The base of a robotic mower's charging dock lies on the lawn and leads the 11.3 kg mower, nose first, on to two charging fingers. Measure from the ground under the parked mower's rear axle: the 54 mm wide wheels start 170 mm either side of the middle, and an 82 mm caster ball stands 485 mm ahead and reaches 526; wheels and ball must rest 15 mm above the ground. The fingers, 21 mm wide, pass 37 mm either side at 115 to 128 mm up, with their screws 141 up and 536 ahead; a head cover screws on 53 either side, 132 up and 540 ahead; and a 7 mm guide rail plugs in 529 ahead, 177 out, and 421 ahead, 228 out, with its ends 66 and 15 up. It may cover 850 x 600 mm, lives in sun and rain, is staked down, and must bear a foot of 800 N; 20,000 are needed a year.

A large, weatherproof shell at this volume is an injection moulding, and UV-stabilised PP stands sun and knocks at low cost. The wall is 3 mm. Seven cross ribs, 55 to 60 mm apart, carry the deck to the ground under a foot; the ramp and the strip just before the head have none and need a load test.

The wheels rest on ribs 3.5 mm proud of the ramp. The ball rides on two rails 32 mm apart and sinks 41 − √(41² − 16²) = 3.3 mm between them, which centres it. Before that, two ridges up to 10 mm high close in from 109 to 51 mm either side of the middle.

The rail's sockets are 6.9 mm wide, a light press on 7 mm rod, and 20 mm deep. The plate is symmetrical, so both sides have them. Four wells with 14 mm holes take stakes. One side core opens the ball's tunnel and the finger slots, and forms the screw holes behind the wall.

The model, in CadQuery:

```python
"""Dock plate."""

import math
import cadquery as cq

SKIN = 3.0  # wall of the dock
DOCK_ROWS = [  # middle, edge of the deck, ridge, side band, rim; from the ramp to the crown of the head
    [(172, -10, 3.8), (172, 215, 5), (172, 228, 4.8), (172, 240, 4.2), (172, 251, 3.2)],
    [(80, -10, 5.2), (80, 212, 8.5), (80, 225, 8.3), (80, 239, 6.2), (80, 251, 3.2)],
    [(0, -10, 6.5), (0, 207, 11.6), (0, 220, 11.4), (0, 237, 7.8), (0, 251, 3.2)],
    [(-55, -10, 7.4), (-55, 203, 12.5), (-55, 216, 12.7), (-55, 235, 8.5), (-55, 250.5, 3.2)],
    [(-110, -10, 8.3), (-110, 198, 13.5), (-110, 211, 14), (-110, 232, 9.2), (-110, 250, 3.2)],
    [(-230, -10, 10.3), (-230, 187, 14.5), (-230, 202, 16), (-230, 228, 10.2), (-230, 249, 3.2)],
    [(-350, -10, 12.4), (-350, 174, 15), (-350, 191, 18), (-355, 222, 11.5), (-360, 248, 3.2)],
    [(-430, -10, 13.8), (-415, 163, 15.5), (-420, 183, 19.5), (-435, 218, 12.5), (-450, 247, 3.2)],
    [(-487, -10, 14.6), (-448, 158, 20), (-463, 180, 22), (-486, 214, 14), (-503, 245, 3.2)],
    [(-505, -10, 20), (-467, 154, 33), (-486, 175, 31), (-512, 204, 20), (-532, 229, 6)],
    [(-515, -10, 42), (-481, 147, 60), (-504, 167, 54), (-527, 189, 43), (-546, 207, 26)],
    [(-519, -10, 80), (-498, 132, 103), (-528, 151, 103), (-546, 168, 94), (-560, 177, 80)],
    [(-522, -10, 115), (-514, 108, 137), (-546, 122, 145), (-562, 136, 141), (-575, 144, 133)],
    [(-524, -10, 140), (-522, 66, 156), (-551, 74, 170), (-567, 82, 170), (-581, 88, 163)],
    [(-524, -30, 150), (-524, 20, 162), (-552, 22, 178), (-568, 24, 180), (-582, 26, 173)],
    [(-523, -60, 150), (-524, -20, 162), (-552, -22, 178), (-568, -24, 180), (-582, -26, 173)],
]
GROUND = 15
TUNNEL_END = [(72, 15.1, 2), (62, 64, 120), (42, 101, 22), (0, 102)]
HEAD_SCREW_Y, HEAD_SCREW_Z = 53, 132
SOCKETS = [(-529, 177, 86), (-421, 228, 35)]  # x, half width and top of the rail's sockets
SOCKET_DEPTH = 20
RAIL_D = 7
DOCK_END = 168
DOCK_GROOVES = range(-416, -20, 64)
RAMP_RIBS = range(0, 160, 16)
RAMP_Y = 97
STAKES, STAKE_WELL = [(-388, 104), (-200, 40)], 32
GUIDE_RIDGE = [(0.6, 0), (0.6, 0), (0.6, 0), (0.6, 0), (0.57, 3.5), (0.49, 7), (0.41, 9.5), (0.35, 10), (0.35, 0)]  # row by row: its place across the deck, and its height
PILOT = 3.3
BOSS_D = 8.6
LEAF_Y = 37
LEAF_X = -538.5
LEAF_SCREW_Z = 141
FINGER_T = 2.5
FINGER_SLOT = (10.8, 115, 127.8)
HEAD_BOSS_X = -540
DOCK_BOSSES = [((HEAD_SCREW_Y, HEAD_SCREW_Z), HEAD_BOSS_X, BOSS_D, PILOT, -523, 164.6), ((LEAF_Y, LEAF_SCREW_Z), LEAF_X + FINGER_T, BOSS_D, PILOT, -524, 166.6)]  # place, face, outside, pilot, its end, and the hood above
PRESS = 0.05
STEM_X = -464
TRAIL = 21
TRAVEL, TRACK = 900, 16  # how far the mower backs off the dock and down to the lawn; half width of the caster's track


def lean(height, draft=1.0):
    return abs(height) * math.tan(math.radians(draft))


def cone(at, z0, z1, d0, d1=None):
    """Round about z, d0 across at z0 and d1 at z1."""
    d1 = d0 if d1 is None else d1
    (low, r0), (high, r1) = sorted([(z0, d0 / 2), (z1, d1 / 2)])
    base = cq.Vector(at[0], at[1], low)
    if abs(r0 - r1) < 1e-6:
        return cq.Solid.makeCylinder(r0, high - low, base)
    return cq.Solid.makeCone(r0, r1, high - low, base)


def peg(at, tip, root, d, draft=1.0):
    """A drafted boss or core pin, d across at its tip."""
    return cone(at, tip, root, d, d + 2 * lean(root - tip, draft))


def screw_hole(at, mouth, end, d=PILOT):
    """The drafted pilot of a tapping screw."""
    return cone(at, mouth, end, d + 0.05, d + 0.05 - 2 * lean(end - mouth, 0.55))


def outline(corners, z=0, grow=0.0):
    """A closed wire through corners (x, y) or (x, y, radius), grown outward."""
    points = [cq.Vector(c[0], c[1], z) for c in corners]
    turn = math.copysign(1, sum(a.x * b.y - a.y * b.x for a, b in zip(points, points[1:] + points[:1])))
    ends = []
    for k, (p, corner) in enumerate(zip(points, corners)):
        a, b = (p - points[k - 1]).normalized(), (points[(k + 1) % len(points)] - p).normalized()
        p = p + cq.Vector(a.y + b.y, -a.x - b.x, 0) * (turn * grow / (1 + a.dot(b)))
        r = corner[2] + grow * math.copysign(1, turn * a.cross(b).z) if len(corner) > 2 and corner[2] else 0
        if r > 0:
            half = a.getAngle(b) / 2
            middle = p + (b - a).normalized() * (r * (1 / math.cos(half) - 1))
            ends.append((p - a * (r * math.tan(half)), middle, p + b * (r * math.tan(half))))
        else:
            ends.append((p,))
    edges = []
    for here, after in zip(ends, ends[1:] + ends[:1]):
        if len(here) > 1:
            edges.append(cq.Edge.makeThreePointArc(*here))
        edges.append(cq.Edge.makeLine(here[-1], after[0]))
    return cq.Wire.assembleEdges(edges)


def box(x0, x1, y0, y1, r=0):
    return [(x0, y0, r), (x1, y0, r), (x1, y1, r), (x0, y1, r)]


def block(corners, tip, root, draft=1.0, grow=0.0):
    """An outline extruded along z; it has its size at the tip and grows toward the root."""
    if not draft:
        return cq.Solid.extrudeLinear(outline(corners, tip, grow), [], cq.Vector(0, 0, root - tip))
    return cq.Solid.makeLoft([outline(corners, tip, grow), outline(corners, root, grow + lean(root - tip, draft))], True)


def across(*points, y0=-300, y1=300):
    """A side view through points (x, z), extruded along y."""
    return cq.Workplane("XZ", origin=(0, y0, 0)).polyline(points).close().extrude(y0 - y1).val()


def blend(lines, cuts, steps):
    """Lines of points with more lines between them, on curves that are smooth except at the cuts; and where the cuts then lie."""
    out, marks = [lines[0]], [0]
    for first, last in zip([0, *cuts], [*cuts, len(lines) - 1]):
        run = lines[first:last + 1]
        spans = [sum((q - p).Length for p, q in zip(a, b)) ** 0.8 for a, b in zip(run, run[1:])]
        rates = [[(q - p) / h for p, q in zip(a, b)] for a, b, h in zip(run, run[1:], spans)]
        slopes = [[(p * k + q * h) / (h + k) for p, q in zip(a, b)] for a, b, h, k in zip(rates, rates[1:], spans, spans[1:])]
        slopes = [[r * 2 - s for r, s in zip(rates[0], slopes[0])], *slopes, [r * 2 - s for r, s in zip(rates[-1], slopes[-1])]] if slopes else rates * 2
        count = steps if len(run) > 2 else 1
        for k, h in enumerate(spans):
            for t in (i / count for i in range(1, count + 1)):
                out.append([a * ((1 + 2 * t) * (1 - t) ** 2) + p * (t * (1 - t) ** 2 * h) + b * (t * t * (3 - 2 * t)) + q * (t * t * (t - 1) * h)
                            for a, b, p, q in zip(run[k], run[k + 1], slopes[k], slopes[k + 1])])
        marks.append(len(out) - 1)
    return out, marks


def net(rows, folds=(), creases=()):
    """The rows filled in to a fine net of points. It is sharp along the rows in folds and the columns in creases."""
    rows, folds = blend([[cq.Vector(p) for p in row] for row in rows], folds, 3)
    columns, creases = blend([list(c) for c in zip(*rows)], creases, 3)
    return [list(r) for r in zip(*columns)], folds, creases


def skin(rows, wall, folds=(), creases=(), inside=(-200, 0, -200)):
    """A sculpted wall: one loft through the rows, a second a wall's thickness toward the point inside, and the rim between them. Also gives the net of its outside."""
    outer, folds, creases = net(rows, folds, creases)
    n, m = len(outer), len(outer[0])
    cells = [[(outer[i + 1][j + 1] - outer[i][j]).cross(outer[i][j + 1] - outer[i + 1][j]).normalized() for j in range(m - 1)] for i in range(n - 1)]
    wall *= math.copysign(1, sum(cells[i][j].dot(cq.Vector(inside) - outer[i][j]) for i in range(n - 1) for j in range(m - 1)))

    def under(i, j):
        near = [cells[a][b] for a in (i - 1, i) for b in (j - 1, j) if 0 <= a < n - 1 and 0 <= b < m - 1]
        mean = sum(near, cq.Vector()) / len(near)
        return outer[i][j] + mean * (wall / mean.dot(mean))

    def section(row):
        return [cq.Edge.makeSpline(row[a:b + 1], parameters=list(range(b - a + 1))) for a, b in zip(creases, creases[1:])]

    def lofted(points):
        faces = []
        for a, b in zip(folds, folds[1:]):
            sections = [section(row) for row in points[a:b + 1]]
            if b == a + 1:
                faces += [cq.Face.makeRuledSurface(p, q) for p, q in zip(*sections)]
            else:
                # The sections are open, so only the faces along them count
                faces += cq.Solid.makeLoft([cq.Wire.assembleEdges(s) for s in sections]).Faces()[:len(creases) - 1]
        return faces

    def border(faces, p, q):
        return min((e for f in faces for e in f.Edges()), key=lambda e: sum(min((v.Center() - w).Length for v in e.Vertices()) for w in (p, q)))

    inner = [[under(i, j) for j in range(m)] for i in range(n)]
    outside, within = lofted(outer), lofted(inner)
    sides = [((a, j), (b, j)) for a, b in zip(folds, folds[1:]) for j in (0, m - 1)] + [((i, a), (i, b)) for a, b in zip(creases, creases[1:]) for i in (0, n - 1)]
    rim = [cq.Face.makeRuledSurface(border(outside, outer[i][j], outer[k][l]), border(within, inner[i][j], inner[k][l])) for (i, j), (k, l) in sides]
    return cq.Solid.makeSolid(cq.Shell.makeShell(outside + within + rim)).fix(), outer


def spot(points, x, y):
    """The point of a skin's outside above (x, y), and its normal there."""
    found = []
    for a, b in zip(points, points[1:]):
        for p, q, r in (t for j in range(len(a) - 1) for t in ((a[j], a[j + 1], b[j]), (b[j + 1], b[j], a[j + 1]))):
            (px, py, _), (qx, qy, _), (rx, ry, _) = p.toTuple(), q.toTuple(), r.toTuple()
            area = (qx - px) * (ry - py) - (qy - py) * (rx - px)
            u, v = (((x - px) * (ry - py) - (y - py) * (rx - px)) / area, ((qx - px) * (y - py) - (qy - py) * (x - px)) / area) if abs(area) > 1e-6 else (-1, -1)
            if min(u, v, 1 - u - v) > -1e-6:
                found.append((p + (q - p) * u + (r - p) * v, (q - p).cross(r - p).normalized() * math.copysign(1, area)))
    return max(found, key=lambda f: f[0].z)


def height(points, x, y):
    return spot(points, x, y)[0].z


def up_to(tool, wall, way=(0, 0, -1)):
    """The part of a tool that lies on that side of the wall."""
    return max(tool.cut(wall).Solids(), key=lambda s: s.Center().dot(cq.Vector(way)))


def rooted(tool, points, x, y):
    """A tool that stands up from the middle of the wall."""
    point, normal = spot(points, x, y)
    above = cq.Workplane(cq.Plane(point - normal * (SKIN * 0.55), normal=normal)).rect(500, 500).extrude(500)
    return tool.intersect(above.val())


def strake(points, section):
    """A rib or groove through points that run along y; section gives its corners (x, z) at a point."""
    return cq.Solid.makeLoft([cq.Wire.makePolygon([cq.Vector(x, p[1], z) for x, z in section(p[0], p[2])], close=True) for p in points], True)


FACING_NOSE = cq.Location(cq.Plane((0, 0, 0), (0, 1, 0), (1, 0, 0)))  # its x, y, z are the mower's y, z, x


def front_view(half):
    """An outline (y, z) from its right half, which starts or ends on the middle plane."""
    half = [c for c in half if c[0]]
    return half + [(-y, z, *r) for y, z, *r in reversed(half)]


def dock_skin():
    """The right half of the dock, with the ridge that guides the caster."""
    rows = []
    for k, (middle, edge, *band) in enumerate(DOCK_ROWS):
        share, high = GUIDE_RIDGE[min(k, len(GUIDE_RIDGE) - 1)]
        start, span = cq.Vector(middle), cq.Vector(edge) - cq.Vector(middle)
        ridge = [start + span * (share + step) + cq.Vector(0, 0, lift) for step, lift in ((-0.075, 0), (0, high), (0.075, 0))]
        rows.append([middle, *ridge, edge, *band])
    return skin(rows, SKIN, folds=[1, 2, 3, 4, 5, 6, 7, 8], creases=[1, 2, 3, 4, 5], inside=(-700, 0, -500))


def deck_line(points, x, reach, start):
    """Points across the right half of the dock at x, on its deck and side band."""
    k = next(i for i, row in enumerate(DOCK_ROWS) if row[0][0] <= x)
    a, b = DOCK_ROWS[k - 1], DOCK_ROWS[k]
    ys = [p[1] + (q[1] - p[1]) * (x - p[0]) / (q[0] - p[0]) + 0.5 for p, q in zip(a[1:4], b[1:4])]
    return [(x, y, height(points, x, y)) for y in (start, *(y for y in ys if y < reach - 3), reach)]


def dock_ribs(points):
    """Lines across the right half of the deck, under which ribs stand on the ground."""
    rows = points[2:7]
    rows += [[(p + q) / 2 for p, q in zip(a, b)] for a, b in zip(rows[2:], rows[3:])]
    return [[(row[0].x, p.y + 0.3, p.z) for p in row[:-2]] for row in rows]


def dock_blank():
    wall, points = dock_skin()
    ribs = [deck_line(points, x, 246 - max(x - 112, 0) / 3, RAMP_Y) for x in RAMP_RIBS]
    half = wall.fuse(*[strake(line, lambda x, z: [(x - 2.4, z - 0.6), (x - 1.1, z + 3.5), (x + 1.1, z + 3.5), (x + 2.4, z - 0.6)]) for line in ribs]).clean()
    half = half.fuse(*[strake(line, lambda x, z: [(x - 0.8 - z / 80, z - 2), (x + 0.8 + z / 80, z - 2), (x + 0.8, 0), (x - 0.8, 0)]) for line in dock_ribs(points)]).clean()

    # The caster runs in a track down the middle
    def track(x):
        z = GROUND * (1 - (x - STEM_X + TRAIL) / TRAVEL)
        return outline([(TRACK - 0.8, z - 1.2), (TRACK + 3, z - 1.2), (TRACK + 2.2, z + 3.1), (TRACK, z + 3.1)], x).moved(FACING_NOSE)

    half = half.fuse(cq.Solid.makeLoft([track(STEM_X - TRAIL - 2), track(DOCK_END - 12)], True)).clean()
    grooves = [deck_line(points, x, 244, 142 + x * 0.17) for x in DOCK_GROOVES]
    half = half.cut(*[strake(line, lambda x, z: [(x - 1.6, z + 1), (x - 0.6, z - 0.9), (x + 0.6, z - 0.9), (x + 1.6, z + 1)]) for line in grooves]).clean()

    # The rail's sockets, the lower one with a gusset, and the wells for the stakes
    for x, y, top in SOCKETS:
        socket = peg((x, y), top, -20, 12.5)
        if top < 50:
            gusset = across((0, top - 6), (-16, top - 30), (0, top - 30), y0=-1.2, y1=1.2)
            socket = socket.fuse(gusset.translate(cq.Vector(x, y, 0)))
        half = half.fuse(rooted(socket, points, x, y)).clean()
    half = half.fuse(*[peg((x, y), 0, height(points, x, y) - 1.5, STAKE_WELL + 3, 3) for x, y in STAKES]).clean()

    # Behind the wall, the bosses for the head cover and the contact hang from the hood
    for (y, z), x, d, *_ in DOCK_BOSSES:
        tool = block([(y - d / 2, z - d / 2, d / 2 - 0.2), (y + d / 2, z - d / 2, d / 2 - 0.2), (y + d / 2 + 0.6, 176), (y - d / 2 - 0.6, 176)], x, -510, 0)
        half = half.fuse(up_to(tool.moved(FACING_NOSE), wall, (-1, 0, -1))).clean()

    drained = []
    for x, y, top in SOCKETS:
        drained += [cone((x, y), top - SOCKET_DEPTH, top, RAIL_D - 2 * PRESS), cone((x, y), top - 45, top - SOCKET_DEPTH, RAIL_D - 2, RAIL_D - 1.2)]
    for at in STAKES:
        drained += [peg(at, SKIN, 20, STAKE_WELL - 1.5, 3), cone(at, -1, 4, 14)]
    half = half.cut(*drained).clean()
    return half.intersect(block([(-650, 0), (DOCK_END, 0), (DOCK_END, 130, 300), (DOCK_END - 16, 253, 24), (90, 256), (-650, 256)], 200, 0, 0)).clean()


def dock_cores():
    """What the side core forms in the right half of the dock: the caster's tunnel, the contact's slot, and a pilot and a pocket in each boss."""
    half, foot, top = FINGER_SLOT
    slot = box(LEAF_Y - half, LEAF_Y + half, foot, top, 1)
    cores = [core.moved(FACING_NOSE) for core in (block(front_view(TUNNEL_END), -486, -650, 0.55), block(slot, -505, -650, 0.55))]
    for (y, z), x, d, hole, end, roof in DOCK_BOSSES:
        under_hood = across((-650, 120), (-520, 120), (-520, roof - 11.4), (HEAD_BOSS_X, roof), (-650, roof + 1.2))
        pocket = block(box(y - d / 2 + 2, y + d / 2 - 2, z + hole / 2 + 2.4, 170, 0.8), end - 2, -650, 0.55).moved(FACING_NOSE)
        cores += [cone((y, z), -650, x, hole + 0.6).moved(FACING_NOSE), screw_hole((y, z), x, end, hole).moved(FACING_NOSE), pocket.intersect(under_hood)]
    return cores


plate = dock_blank().cut(*dock_cores()).clean()

result = cq.Workplane(obj=plate).mirror("XZ", union=True)
```
